A toothed belt runs vertically through two horizontal plates in the middle of a drone, past loose motor leads. Design the piece that keeps belt, leads and plate edges apart.

Datum: the upper face of the lower plate, at the centre of its opening. The plates are 1.5 mm thick with 34 mm between them. Both have the same opening, 58.8 × 25.8 mm with 3 mm corners. The belt is 15 mm wide, and its two runs measure 49 mm over their backs at the top, a little less lower down. A pulley's teeth begin 49 mm above the datum.

The upper plate goes on after your piece is in place, and no screws can be reached afterwards. The only loads are vibration and a lead leaning on it. 60 a year.

With no access for screws, the plates themselves have to hold the guard. It is a rectangular duct, 58.4 × 25.4 mm outside, which drops into both openings with 0.2 mm to spare all round. Two ribs on each long side stand 2 mm proud and are exactly 34 mm tall, so the closing plates trap them.

The walls are 1.2 mm, leaving 56 × 23 mm inside. That gives the belt 4 mm at each edge and at least 3.5 mm behind each run.

The duct reaches 1 mm below the lower plate and 9 mm above the upper one, so leads lying on top cannot slip in. It ends 4.5 mm short of the pulley.

Printed PA12 suits a thin closed duct with ribs at 60 a year. It needs no mould, and it is tough enough for leads that rub on it.

The model, in build123d:

```python
"""Belt guard. A duct through both centre plates, which hold it by its ribs"""

from build123d import *

PLATE_GAP = 34
PLATE_T = 1.5
GUARD, GUARD_WALL, GUARD_BELOW, GUARD_ABOVE = (56, 23), 1.2, 1, 9
CUT = Mode.SUBTRACT
BASE = (Align.CENTER, Align.CENTER, Align.MIN)
GUARD_OUTSIDE = [v + 2 * GUARD_WALL for v in GUARD]

with BuildPart() as guard:
    with BuildSketch(Plane.XY.offset(-PLATE_T - GUARD_BELOW)):
        RectangleRounded(*GUARD_OUTSIDE, 3)
    extrude(amount=GUARD_BELOW + PLATE_GAP + 2 * PLATE_T + GUARD_ABOVE)
    with GridLocations(GUARD[0] / 2, 1, 2, 1):
        Box(2, GUARD_OUTSIDE[1] + 4, PLATE_GAP, align=BASE)
    with BuildSketch():
        RectangleRounded(*GUARD, 3 - GUARD_WALL)
    extrude(amount=2 * PLATE_GAP, both=True, mode=CUT)

result = guard.part
```
